On a telescopic steering bar, this hand lever locks the inner tube at the chosen height. Measure from its 4 mm pivot pin, which crosses a fork 16 mm wide. The tube's surface is 11.5 mm inward; on it lies a rubber pad 4 mm thick, 14 mm wide and 12 mm high, which the lever must squeeze by about 1 mm when closed and free when open. The collar's outside is 6 mm inward of the pivot. The lever also carries a 6 mm steel lock pin, 22 mm long, which enters a row of 7.5 mm holes in the tube; the hole in use has its centre 38 mm below the pivot and 12.25 mm inward. Users lean on the bar, which loads that pin with up to 260 N along the tube. Gloves, rain and sun are normal, and 300 are needed a year.

The lever has two duties: a cam for the pad and a holder for the lock pin. The cam is a 15 mm round set 1 mm inward of the pivot, so it reaches 8.5 mm when closed and squeezes the pad by 1 mm; turned over, it clears the pad by 1 mm. It is also 0.4 mm off to one side, which puts it past centre when closed.

The neck's back is straight, 6.5 mm from the pivot over its whole length, so that with the lever turned right over it clears the pad by 1 mm as the cam does. A back that sloped from 7 mm at the pivot to 9 mm at the paddle would reach 7.86 mm inward at the pad's upper edge, 6 mm above the pivot, and press the pad there by about 0.36 mm.

The lock pin's hole is square to the line from the pivot. The tube's push on the side of the pin therefore runs through the pivot and doesn't swing the lever open. About 11 mm of the pin sits in the paddle. At 260 N the plastic at the hole's mouth sees roughly 29 MPa, which PA12 stands.

A paddle 26 mm wide and 36.5 mm long suits a gloved hand and closes to 0.1 mm from the collar. Laser sintering makes the cam, the slanted blind hole and the rounded paddle in one piece, with no mould to pay for at this volume.

CAD program (CadQuery, mm):

```python
"""Clamp lever. About its pin. The cam is past centre when the paddle lies on the collar."""

import cadquery as cq

STEM_D = 25
STEM_WALL = 1.5
CAM_AT = (-24, 443)
COLLAR_OD = 36
LOCK_D = 6
LOCK_L = 22
LOCK_AT = cq.Vector(0, (STEM_WALL - STEM_D) / 2, CAM_AT[1] - 38)
LOCK_WAY = cq.Vector(0, CAM_AT[1] - LOCK_AT.z, LOCK_AT.y - CAM_AT[0]).normalized()
LOCK_TAIL = LOCK_AT + LOCK_WAY * (4 - LOCK_L)

paddle = -CAM_AT[0] - COLLAR_OD / 2 - 0.1

cam = cq.Workplane("YZ", origin=(0, 1, 0.4)).circle(15 / 2).extrude(6.6, both=True)
neck = (
    cq.Workplane("YZ")
    .polyline([(-6.5, 0), (-6.5, -14), (3, -14), (3, 0)])  # the straight back clears the pad when the lever is open
    .close()
    .extrude(7.6, both=True)
)
handle = (
    cq.Workplane("XY", origin=(0, -9, -50))
    .box(26, paddle + 9, 50 - 13.5, centered=(True, False, False))
    .edges("|Z and <Y")
    .fillet(5)
    .edges("|Z and >Y")
    .fillet(2)
    .faces("<Z")
    .edges()
    .fillet(1.9)
)

pin_hole = cq.Workplane("YZ", origin=(-8, 0, 0)).circle(4.4 / 2).extrude(16)
lock_hole = (
    cq.Workplane(cq.Plane(LOCK_TAIL - cq.Vector(0, *CAM_AT), xDir=(1, 0, 0), normal=LOCK_WAY))
    .circle(LOCK_D / 2)
    .extrude(LOCK_L)
)

result = cam.union(neck).union(handle).cut(pin_hole).cut(lock_hole)
```
